A machine's upper half hangs on a lifting spindle inside a hollow post. This piece closes the post's top, passes the lift on to the post and steadies the crank's shaft. Heights are from the post's upper end.

- Post: 20 mm square tube with a 17 mm square bore. A 20 mm square arm is welded to one of its flats, flush with the upper end.
- A thrust ball bearing, 8 × 16 × 5 mm, pushes up from inside, its upper face 6 mm below the post's end. It carries up to 736 N.
- An 8 mm journal runs up through the middle and turns by hand.
- The crank's hub begins 12.8 mm above the post's end and must not rub.
- Greenhouse damp; 25 a year.

Everything here is concentric with the journal, so I turn the piece from S235 bar, which also welds to the post. Against the damp, both are zinc plated after welding.

A spigot of 16.2 mm drops into the 17 mm bore with 0.4 mm on each side and reaches 6 mm down to the bearing. After its 0.5 mm lead-in it offers a flat ring from 8.2 to 15.2 mm across, about 129 mm², so 736 N presses with less than 6 MPa.

The head is 25 mm across and 12 mm high. It overhangs the post's flats by 2.5 mm, which gives a ledge for the weld on three of them, and leaves 0.8 mm under the hub. On the fourth flat the head lies on the arm, so no bead goes under it there. The 8.2 mm bore guides the journal with 0.1 mm all round; a hand crank needs no separate bush. A 2 mm chamfer breaks the upper edge.

CAD program (CadQuery, mm):

```python
"""Post cap."""

import cadquery as cq

JOURNAL_D = 8
CAP_D, CAP_H, CAP_CHAMFER, CAP_SPIGOT_D, CAP_SPIGOT_L, CAP_BORE = 25, 12, 2, 16.2, 6, JOURNAL_D + 0.2
BREAK = 0.5  # lead-in on turned ends and reamed holes

result = (
    cq.Workplane("XY")
    .circle(CAP_D / 2)
    .extrude(CAP_H)
    .faces(">Z")
    .edges()
    .chamfer(CAP_CHAMFER)
    .union(
        cq.Workplane("XY")
        .circle(CAP_SPIGOT_D / 2)
        .extrude(-CAP_SPIGOT_L)
        .faces("<Z")
        .edges()
        .chamfer(BREAK)
    )
    .faces(">Z")
    .workplane(origin=(0, 0, CAP_H))
    .hole(CAP_BORE)
)
```
